Each driven wheel of a small robot cleaner is a soft tyre on a hub; design the hub. Distances run along the axle from its middle.

- Axle: 3 mm steel, knurled at the ends, which lie at 19.5 mm. The wheel is fast on it, and its outer side is seen when the robot is turned over.
- Tyre: TPE, 24 mm outside, 8 mm wide, centred at 16.25 mm. Its bore is 18.5 mm, with a groove in the middle, 1.8 mm wide and 0.64 deep.
- The axle's carrier ends at 11.75 mm and must not be rubbed.
- The wheel's position must come right in a simple press, without a gauge.
- Torque: up to 61 mN m for a second if this wheel jams. The tyre must not creep off sideways.
- 400,000 a year.

To set the wheel without a gauge, the bore is blind. The hub is pressed on until the axle's end meets a 1 mm floor, which puts the inner face at 12 mm, a quarter of a millimetre clear of the carrier. The floor also hides the axle's end.

The bore is 7.5 mm deep and grips over 6.9 mm, as its lead-in and the chamfer on the axle's end take 0.3 mm each. A jam puts 61 / 1.5 = 41 N round the shaft's surface; the knurl carries it, so the bore is only 0.02 mm under size.

The rim is 19 mm across and stretches the tyre by half a millimetre. A low rib round its middle sits in the tyre's groove and stops it from walking off.

Between rim and core there is only a 1.4 mm web at mid-width. This keeps the sections thin and lets a plain two-part mould open to both sides, with the gate on the rib, under the tyre. The material is acetal.

CAD program (build123d, mm):

```python
"""Drive hub. The origin is the wheel's middle, 16.25 mm along the axle; z runs along the axle and points outward."""

from build123d import *

KNURLED = 0.02
END_WALL = 1                                # the floor of a blind hub, on which its shaft stops
HUB_D = 19
HUB_W = 8.5
AXLE_D = 3
CUT = Mode.SUBTRACT


def outline(*points):
    """A polygon; a third number rounds that corner."""
    corners = [p[:2] for p in points]
    if sum(a[0] * b[1] - a[1] * b[0] for a, b in zip(corners, corners[1:] + corners[:1])) < 0:
        corners.reverse()
    with BuildSketch() as s:
        Polygon(*corners, align=None)
        for p in points:
            if len(p) == 3:
                fillet(s.vertices().sort_by_distance((*p[:2], 0))[0], p[2])
    return s.sketch


def turned(points, *places):
    """A profile of (radius, z) revolved about each place."""
    solid = Solid.revolve((Plane.XZ * outline(*points)).face(), 360, Axis.Z)
    return [Pos(*place) * solid for place in places or [(0, 0)]]


def pilot(d, mouth, end, *places):
    """A blind hole with a lead-in."""
    return turned([(0, mouth), (d / 2 + 0.3, mouth), (d / 2, mouth + (0.3 if end > mouth else -0.3)), (d / 2, end), (0, end)], *places)


hole = pilot(AXLE_D - KNURLED, -HUB_W / 2, HUB_W / 2 - END_WALL)

r, w = HUB_D / 2, HUB_W / 2
side = [(3.1, w), (3.2, 0.7), (r - 1.4, 0.7), (r - 1.3, w - 0.25), (r - 0.3, w - 0.25), (r, w - 0.6), (r, 0.9), (r + 0.6, 0.6)]
with BuildPart() as p:
    with BuildSketch(Plane.XZ):
        add(outline((0, w), *side, *[(x, -z) for x, z in reversed(side)], (0, -w)))
    revolve(axis=Axis.Z)
    add(hole, mode=CUT)

result = p.part
```
